Third of six hollow segments in a toy elephant's trunk, which a cord lifts and springs curl. Measure forward and up from its own hinge; sideways sizes are from the middle.

- Own hinge: a 2 mm pin, 28 mm long. A plug on each end has a 4 mm stem, 6 mm long, that enters this segment. It swings from 18° down to 20° up inside a space of 11.5 mm radius and 14.6 mm half width.
- Spring on that pin: 3.9 mm across, 4.3 mm long, pressing down 7.4 mm ahead and 3.6 mm below the hinge with about 6 N.
- Next hinge: 15.5 mm ahead, with plug heads of 5.5 mm that narrow beyond 14.1 mm from the middle. The next segment is 18.4 mm high and 24.8 mm wide, and swings from 14° down to 8° up. Its spring presses down 7.5 mm behind its hinge and 3.3 mm below it.
- Cord: 0.6 mm, passing 5.4 mm above the hinge. It pulls 3 to 8 N, and up to 130 N if a child forces the trunk.

60,000 a year.

The segment is a tube with a hinge at each end, moulded in ABS. The mould's halves form the sides and pivot holes, and two slides form the inside.

Without the raised plate on its back it is 22.4 mm high and 28.6 mm wide, so its round base turns inside the piece behind with 0.3 mm of play. A cross web at the base carries the pin in a 6.4 mm tube, with a 4.9 mm gap in the middle for the spring. The plug stems sit in 4.14 mm holes at the sides. The web also holds the cord's eye, 1.2 mm wide and flared at both mouths.

At the front, two ears with 5.8 mm holes take the next segment's plugs. Their walls are 1.6 mm thick, and the plug heads bear on 1.4 mm of that before they narrow. If 130 N is shared by both, each bears 65/(5.5 x 1.4) = 8.4 MPa.

Ribs on the floor carry the spring legs. The ends of these ribs, and of two on the roof, stop the next segment 2° past its travel, so no separate stops are needed.

The part in build123d (millimetres):

```python
"""Trunk third. The origin is the middle of its own hinge; X runs to the rear, so the segment lies along -X, and Y runs up."""

import math
from functools import cache
from build123d import *

GAP, LEAD_IN = 0.3, 0.3
TRUNK = [(21, 15.5, 18.3, -54, 44), (18.5, 13.3, 16.3, -20, 7), (15.5, 11.2, 14.3, -18, 20), (11, 9.2, 12.4, -14, 8),
         (10.5, 7.3, 10.5, -12, 4), (20, 5.5, 8.6, -3, 4)]
TRUNK_PLUG_D = (7, 7, 7, 5.5, 5.5, 5.5)
TRUNK_BAND = 0.4
TRUNK_PIN_D = 2
PLUG_STEM_D = 4
PLUG_STEM_L = 6
TRUNK_RIB, TRUNK_OVERRUN = (0.7, 2.9), 2
TRUNK_SPRINGS = {"root": (0.7, 11, 0.8, 10, 20, 28, 125), "large": (0.7, 4, 0.9, 8, 12, -4, 50), "small": (0.6, 3, 1.2, 5, 8, -12, 35)}
SPRING_AT, TRUNK_COIL_D = ("root", "large", "large", "small", "small", "small"), 3.2
CORD_EYE = 1.2
CORD_ARM = (7, 6, 5.4, 3.5, 3.5, 2.3)


def tan(degrees):
    return math.tan(math.radians(degrees))


def outline(points, grow=0.0, z=0.0):
    """A closed wire through corners (x, y) or (x, y, radius), grown outward."""
    area = sum(a[0] * b[1] - a[1] * b[0] for a, b in zip(points, [*points[1:], points[0]]))
    points, stops = points if area > 0 else points[::-1], []
    for k, p in enumerate(points):
        a, b, c = (Vector(q[0], q[1], z) for q in (points[k - 1], p, points[(k + 1) % len(points)]))
        u, v = (b - a).normalized(), (c - b).normalized()
        turn = math.atan2(u.cross(v).Z, u.dot(v))
        out = Vector(u.Y + v.Y, -u.X - v.X).normalized()
        b += out * (grow / math.cos(turn / 2))
        r = math.copysign(max(p[2] + math.copysign(1, turn) * grow, 0.2), turn) if len(p) > 2 else 0
        stops.append((b - u * (r * math.tan(turn / 2)), b - out * (r / math.cos(turn / 2) - r), b + v * (r * math.tan(turn / 2)), r))
    edges = []
    for (a, b, c, r), after in zip(stops, [*stops[1:], stops[0]]):
        edges += ([Edge.make_three_point_arc(a, b, c)] if r else []) + [Edge.make_line(c, after[0])]
    return Wire(edges)


def prism(points, z0, z1, draft=0.0, grow=0.0):
    """An outline drawn from z0 to z1, narrowing by the draft."""
    if not draft:
        return Solid.extrude(Face(outline(points, grow, z0)), (0, 0, z1 - z0))
    return Solid.make_loft([outline(points, grow, z0), outline(points, grow - abs(z1 - z0) * tan(draft), z1)], ruled=True)


def flipped(shape):
    """The same shape on the other side of the parting plane."""
    return shape.mirror(Plane.XY)


def both(half):
    return half.fuse(flipped(half))


def peg(at, d, z0, z1, draft=0.0):
    """A round peg, or the pin that forms a hole: d across at z0, narrowing toward z1 by the draft."""
    base = Plane((at[0], at[1], z0), x_dir=(1, 0, 0), z_dir=(0, 0, z1 - z0))
    if not draft:
        return Solid.make_cylinder(d / 2, abs(z1 - z0), base)
    return Solid.make_cone(d / 2, d / 2 - abs(z1 - z0) * tan(draft), abs(z1 - z0), base)


def turned(profile, at=(0, 0)):
    """A body of revolution about Z through corners (radius, z) or (radius, z, fillet)."""
    return Solid.revolve(Face(outline(profile)).moved(Plane.XZ.location), 360, Axis.Z).moved(Pos(*at))


def rectangle(x0, y0, x1, y1, r=None):
    return [(x, y, r) if r else (x, y) for x, y in ((x0, y0), (x1, y0), (x1, y1), (x0, y1))]


BELOW = Plane((0, 0, 0), x_dir=(1, 0, 0), z_dir=(0, 1, 0))  # plan view: X to the rear, Z down


def plan(points, y0, y1, draft=0.0, grow=0.0):
    """An outline in the plan view, drawn upward from y0 to y1."""
    return prism(points, y0, y1, draft, grow).moved(BELOW.location)


def whole(points):
    """A symmetric outline from its half, which starts and ends on the middle line."""
    return [*points, *((p[0], -p[1], *p[2:]) for p in points[-2:0:-1])]


def spot(place, at):
    return tuple((place * Pos(*at)).position)[:2]


def along_x(points, x0, x1, draft=0.0, grow=0.0):
    return prism(points, x0, x1, draft, grow).moved(Plane.YZ.location)


def tunnel(stations, r):
    """A room along X through (x, half height, half width)."""
    return Solid.make_loft([outline(rectangle(-h, -w, h, w, r), 0, x).moved(Plane.YZ.location) for x, h, w in stations], ruled=True)


def trunk_skirt(k):
    """How far a segment's round base reaches back into the piece before it."""
    return TRUNK[k][1] * math.sin(math.radians(35 if k else 60))


def trunk_mouth(k):
    """Half the height of the opening in a segment's base."""
    return max(CORD_ARM[k] + 0.9, math.sqrt(TRUNK[k][1] ** 2 - trunk_skirt(k) ** 2) - 2.4)


@cache
def trunk_cores(k):
    """The room that the next segment turns in, the opening from behind, and the slits for the cord and the root spring's leg."""
    long, top = TRUNK[k][0], TRUNK[k][1] + 1
    _, high, wide, _, _ = TRUNK[k + 1]
    high, wide, back, mouth, slope = high + GAP, wide + GAP, trunk_skirt(k), trunk_mouth(k), tan(0.6)
    base = high - long * slope
    front = tunnel([(-long - 14, high + 14 * slope, wide + 14 * slope),
                    *((x, min(base, math.sqrt((base + 0.2) ** 2 - x * x)), wide - (long + x) * slope) for x in (0, 0.3 * back, 0.55 * back, 0.75 * back))],
                   high / 3.6)
    rear = tunnel([(0.7, mouth, wide), (back + 6, mouth + 0.15, wide + 0.15)], 1.2)
    out = math.sqrt(TRUNK[k][1] ** 2 - (base + 1) ** 2) if k else 3.5
    slits = [along_x(rectangle(0, -0.8, s * y, 0.8), x, back + 6, -0.55) for s in ((1,) if k else (1, -1)) for x, y in ((0.7, base), (out, top))]
    return front, rear, slits


def coil_span(k):
    """Z of a spring's rear and front leg. The root's rear leg lies on the middle line, where it passes a slit."""
    _, turns, pitch, *_ = TRUNK_SPRINGS[SPRING_AT[k]]
    return (-turns * pitch / 2, turns * pitch / 2) if k else (0, turns * pitch)


def spring_tip(k, rear):
    """Where a leg of a hinge's spring bears on the piece that it presses down: along that piece from the hinge, and in height."""
    wire, _, _, *legs, spread, _ = TRUNK_SPRINGS[SPRING_AT[k]]
    return spot(Rot(0, 0, (spread - TRUNK[k][4]) / 2), (legs[rear], -(TRUNK_COIL_D + wire) / 2))


def trunk_rib(bearing, edge, z, start, end):
    """A rib from the roof or the floor (edge), drawn from start to end; it has the height of the point (x, y) where something bears on it."""
    y = bearing[1] - math.copysign(abs(start - bearing[0]) * tan(0.55), edge)
    half = (TRUNK_RIB[1] - TRUNK_RIB[0]) / 2
    return along_x(rectangle(y, z - half, edge, z + half), start, end, 0.55)


def trunk_ribs(k):
    """Two floor ribs carry the springs' legs. Their ends, and those of two roof ribs, stop the next segment's base just past its travel."""
    long, high, back = TRUNK[k][0], TRUNK[k][1], trunk_skirt(k)
    _, _, _, curled, raised = TRUNK[k + 1]
    (own_x, own_y), (next_x, next_y), z = spring_tip(k, 0), spring_tip(k + 1, 1), sum(TRUNK_RIB) / 2
    heel = trunk_skirt(k + 1) + (0.13 if k < 4 else 0)
    swept = lambda angle: prism(rectangle(-40, -30, heel, 30), -20, 20).moved(Pos(-long, 0) * Rot(0, 0, -angle))
    floor = [trunk_rib(at, -high, side, back, -long) for at, side in (((next_x - long, next_y), -z), *(((-own_x, own_y), v) for v in {z, coil_span(k)[1]}))]
    roof = [trunk_rib((0, 2.5), high, s * z, back, -long) for s in (1, -1)]
    return [*(rib.cut(swept(curled - TRUNK_OVERRUN)) for rib in floor), *(rib.cut(swept(raised + TRUNK_OVERRUN)) for rib in roof)]


def coil_window(k):
    """Z of the gap in a segment's hub in which the spring sits."""
    z0, z1 = coil_span(k)
    return z0 - 0.65, z1 + 0.65


def trunk_barrel(long, high, wide, edge):
    with BuildPart() as barrel:
        with BuildSketch():
            SlotCenterToCenter(long, 2 * high)
        extrude(amount=wide, taper=0.8)
        fillet(barrel.edges().group_by(Axis.Z)[-1], edge)
        mirror(about=Plane.XY)
    return barrel.part.moved(Pos(-long / 2, 0))


def trunk_plate(points, low, high):
    """The raised plate on a segment's back, drafted to both sides."""
    return plan(whole(points), low - 1, high + 1).intersect(both(prism(rectangle(-40, low, 10, high), 0, 20, 0.8))).solid()


def pivot_hole(face, end):
    """From a segment's side to the spring's window: the seat of a plug's stem, and the bore of the hinge's pin."""
    s, r, bore, deep = math.copysign(1, face), PLUG_STEM_D / 2 + 0.07, TRUNK_PIN_D / 2 + 0.06, PLUG_STEM_L + 0.4
    floor = face - s * deep
    return turned([(0, face), (r + LEAD_IN, face), (r, face - s * LEAD_IN), (r - deep * tan(0.55), floor),
                   (bore + abs(floor - end) * tan(0.55), floor), (bore, end), (0, end)])


k = 2

long, high, wide, _, _ = TRUNK[k]
_, inner, _, curled, raised = TRUNK[k + 1]
# The lips cover the next segment, and clear it at its stops
over, under = (-long - min(((inner + GAP) * math.cos(a) - inner) / math.sin(a), 1.5)
               for a in (math.radians(end + TRUNK_OVERRUN + 1) for end in (raised, -curled)))
eye, back, edge = TRUNK_PLUG_D[k + 1] / 2 + 2.2 - 0.5 * (k > 1), trunk_skirt(k), high / 3
side = [(back, -high - 3), (back, high + 3), (over, high + 3), (over, inner - 0.5), (-long + 0.5, eye + 0.3),
        (-long - eye, eye - 0.2, eye - 0.6), (-long - eye, 0.2 - eye, eye - 0.6),
        (-long + 0.5, -eye - 0.3), (under, 0.5 - inner), (under, -high - 3)]
plate, reach, web, over_coil = 0.42 * wide, 0.33 * long, trunk_mouth(k) - 1.1, TRUNK_COIL_D / 2 + 0.55
front, rear, slits = trunk_cores(k)
with BuildPart() as inside:
    add(front)
    add([*trunk_ribs(k), prism(rectangle(-0.7, over_coil, 0.7, high), -1, 1)], mode=Mode.SUBTRACT)
    add([rear, *slits])
with BuildPart() as hub:
    add([prism(rectangle(-0.7, -web, 0.7, web), 1 - wide, wide - 1), peg((0, 0), PLUG_STEM_D + 2.4, 0.5 - wide, wide - 0.5)])
    add(prism(rectangle(-5, -high, 5, high), *coil_window(k)), mode=Mode.SUBTRACT)
    add(prism(rectangle(-0.7, over_coil, 0.7, web), 1 - wide, wide - 1))
r = CORD_EYE / 2
cord_eye = turned([(0, -0.7), (r + 0.25, -0.7), (r, -0.3), (r, 0.3), (r + 0.25, 0.7), (0, 0.7)], (CORD_ARM[k], 0)).moved(Plane.YZ.location)
with BuildPart() as segment:
    add([trunk_barrel(long + 12, high - TRUNK_BAND, wide, edge), trunk_barrel(long + 12, high, wide - edge - 1.5, 0.3)])
    add(both(prism(side, 0, wide + 1, 0.7, 0.15)), mode=Mode.INTERSECT)
    add(trunk_plate([(over - 2.2, 0), (over - 2.1, plate - 2), (over + 0.6, plate), (over + reach, plate - 1.2), (over + reach + 0.2, 0)],
                    high - 0.3, high + 1.3))
    add(inside.part, mode=Mode.SUBTRACT)
    add(hub.part)
    add([cord_eye, peg((-long, 0), TRUNK_PLUG_D[k + 1] + GAP, -wide - 1, wide + 1)], mode=Mode.SUBTRACT)
    add([pivot_hole(face, end) for face, end in zip((-wide, wide), coil_window(k))], mode=Mode.SUBTRACT)

result = segment.part
```
